Tools of up to 185 kg are screwed to this last part of a robot, which turns with the output of its final reducer. The output face is 118 mm across with eight M10 threads on a 76 mm circle, and the reducer's fixed case, 146 mm across, ends 8 mm behind it; the tool face lies 30 mm ahead of the output face and follows ISO 9409-1-160: 200 mm outside, a 100 mm recess 8 mm deep, and on a 160 mm circle eleven M12 threads and one 12 mm dowel hole at 30° steps. An 8 mm gauge pin also passes through, 93 mm from the axis and 15° from the dowel hole. Peak torque is 1,500 Nm; 600 a year.

Nearly everything is round, so the flange is turned from C45 bar, then drilled, tapped and, for dowel and gauge pin, reamed, and blackened. Steel keeps the M12 threads sound through many changes of tool.

A step at the back, 118 mm wide and 3 mm deep, fits over the output face and centres the flange. Outside it the flange is 33 mm thick, which leaves about 6 mm behind the M12 holes, so they stay blind, and 5 mm of air to the fixed case.

Eight M10 screws of grade 12.9 hold it from the front. Their heads are sunk inside the recess, 1 mm below its floor, with 11 mm of steel under them, so any standard tool seats flat. With 45 kN in each and a friction of 0.12, they hold 8 × 45 × 0.12 × 0.038 = 1.6 kNm, just above the peak. The gauge hole goes right through near the rim, clear of the threads.

The model, in CadQuery:

```python
"""Tool flange. The origin is the middle of the tool face, with Z toward the tool and Y toward the dowel hole; the reducer's output face lies at Z = -30."""

import math
import cadquery as cq

PITCH = 1.75  # M12
CLEARANCE = 11  # M10
HEAD = 16  # ISO 4762, M10


def polar(radius, angle):
    return radius * math.cos(math.radians(angle)), radius * math.sin(math.radians(angle))


HAND = 200
LEAD = 1  # lead-in chamfers
GAUGE = 8  # with the tool off, a gauge pin passes reamed holes in this flange and in the body behind it, and so gives the axis its zero
GEARBOX_6_FACE = 118
GEARBOX_6_OUT = 52
GEARBOX_6_CARRIER = 118
CARRIER_BOLTS = (76, 8, 11)  # pitch circle, count, grip
FLANGE = (200, 100, 8, 160)  # ISO 9409-1-160-11-M12: outside, recess, its depth, pitch circle
FLANGE_HOLES = (12, 30, 12)  # size, length, grip
FLANGE_DOWEL = (12, 24, (0, FLANGE[3] / 2))  # diameter, length, place
GAUGE_6 = polar(93, 105)
FLANGE_THICK = HAND - GEARBOX_6_FACE - GEARBOX_6_OUT


def spun(points):
    """The solid of revolution about Z of points (r, z)."""
    return cq.Workplane("XZ").polyline(points).close().revolve(360, (0, 0, 0), (0, 1, 0))


def tapped_hole():
    size, length, grip = FLANGE_HOLES
    thread = length - grip + 2 * PITCH
    drilled = thread + 2 * PITCH
    r = (size - PITCH) / 2
    return spun([(0, 0), (size / 2, 0), (size / 2, -thread), (r, -thread), (r, -drilled), (0, -drilled - 0.36 * r)])


def drilled_hole(d, deep, point=140):
    """A hole that ends in the drill's point."""
    return spun([(0, 0), (d / 2, 0), (d / 2, -deep), (0, -deep - d / 2 / math.tan(math.radians(point / 2)))])


def tool_flange_profile():
    d, recess, deep, _ = FLANGE
    pilot, back = GEARBOX_6_CARRIER / 2, -FLANGE_THICK - 3
    return [
        (0, -FLANGE_THICK),
        (pilot, -FLANGE_THICK),
        (pilot, back + LEAD),
        (pilot + LEAD, back),
        (d / 2 - 3, back),
        (d / 2, back + 3),
        (d / 2, -LEAD),
        (d / 2 - LEAD, 0),
        (recess / 2 + LEAD, 0),
        (recess / 2, -LEAD),
        (recess / 2, -deep),
        (0, -deep),
    ]


part = spun(tool_flange_profile())

# Clearance holes through the grip, counterbored over the heads
pitch_circle, count, grip = CARRIER_BOLTS
part = (
    part.copyWorkplane(cq.Workplane("XY", origin=(0, 0, -FLANGE[2])))
    .polarArray(pitch_circle / 2, 180 / count, 360, count)
    .cboreHole(CLEARANCE, HEAD + 2, FLANGE_THICK - FLANGE[2] - grip)
)

# Tapped holes, with the dowel hole in the twelfth place
tapped = tapped_hole().val()
part = part.cut(
    cq.Workplane("XY")
    .polarArray(FLANGE[3] / 2, 120, 300, 11)
    .eachpoint(lambda loc: tapped.moved(loc))
)
dowel_x, dowel_y = FLANGE_DOWEL[2]
part = part.cut(drilled_hole(FLANGE_DOWEL[0], FLANGE_DOWEL[1] / 2 + 2).translate((dowel_x, dowel_y, 0)))

# Gauge hole
part = part.copyWorkplane(cq.Workplane("XY")).pushPoints([GAUGE_6]).hole(GAUGE)

result = part
```
